Above the core, a wooden board 590 long and 20 thick holds the 10 kV leads. They are laid sideways into open notches in its rear edge, packed with crepe paper. Something must then close all six notches.

From the board's middle, along its edge:
- notches 16 wide at -120, 100 and 270, each for six tap leads
- notches 8 wide at -260, -60 and 140, each for one line lead
- pilot holes, 3 in diameter and 23 deep, at -200, 0 and 200

The tank wall stands 35 behind the edge. The works are lowered past it with all this in place, so keep at least 20 free.

Forces are small, even at a fault current of 320 A. The voltage is what counts, with tests at 35 kV and a 75 kV impulse. Drying is at 110 °C, then 25 years in oil at up to 100 °C. One for each of 1,000 transformers a year.

Since the leads hardly push, a plain strip is enough, and its material matters more than its strength. A metal strip would lie across all three phases. I saw it from densified wood, which insulates, takes up oil and moves with the board as both dry.

The strip is 590 x 20 x 10, as long and as high as the board's edge. It reaches 17 past the outermost notch, so every notch is shut over its full width. At 10 thick it leaves 25 to the tank wall as the works go in.

Three 4 mm wood screws hold it, through 4.5 holes at -200, 0 and 200. Each stands 60 or more from the axis of the nearest lead, which keeps the metal away from the 10 kV. Their heads sink into 8 mm countersinks, so nothing sticks out toward the wall. A repairer can take the strip off with a screwdriver and lift the leads out without cutting them.

The model, in OpenSCAD:

```openscad
// HV keeper.

$fn = 96;

CLEAR_4 = 4.5;
HV_PITCH = 200;
HV_XS = [for (k = [0:2]) (k - 1) * HV_PITCH];
WOOD_T = 20;
KEEPER_T = 10;
HV_CLEAT_L = 590;
HV_KEEPER_SCREW_XS = HV_XS;
KEEPER_HEAD_D = 8;
length = HV_CLEAT_L;
screw_xs = HV_KEEPER_SCREW_XS;
eps = 0.01;

// Through hole down along -z from z = 0, with a 90 degree countersink
module countersink_hole(r, head_r, depth) {
    rotate_extrude()
        polygon([
            [0, -depth - eps],
            [r, -depth - eps],
            [r, r - head_r],
            [head_r + eps, eps],
            [0, eps]
        ]);
}

module keeper() {
    difference() {
        translate([-length / 2, 0, -WOOD_T / 2])
            cube([length, KEEPER_T, WOOD_T]);
        for (x = screw_xs)
            translate([x, KEEPER_T, 0])
                rotate([-90, 0, 0])
                    countersink_hole(CLEAR_4 / 2, KEEPER_HEAD_D / 2, KEEPER_T);
    }
}

keeper();
```
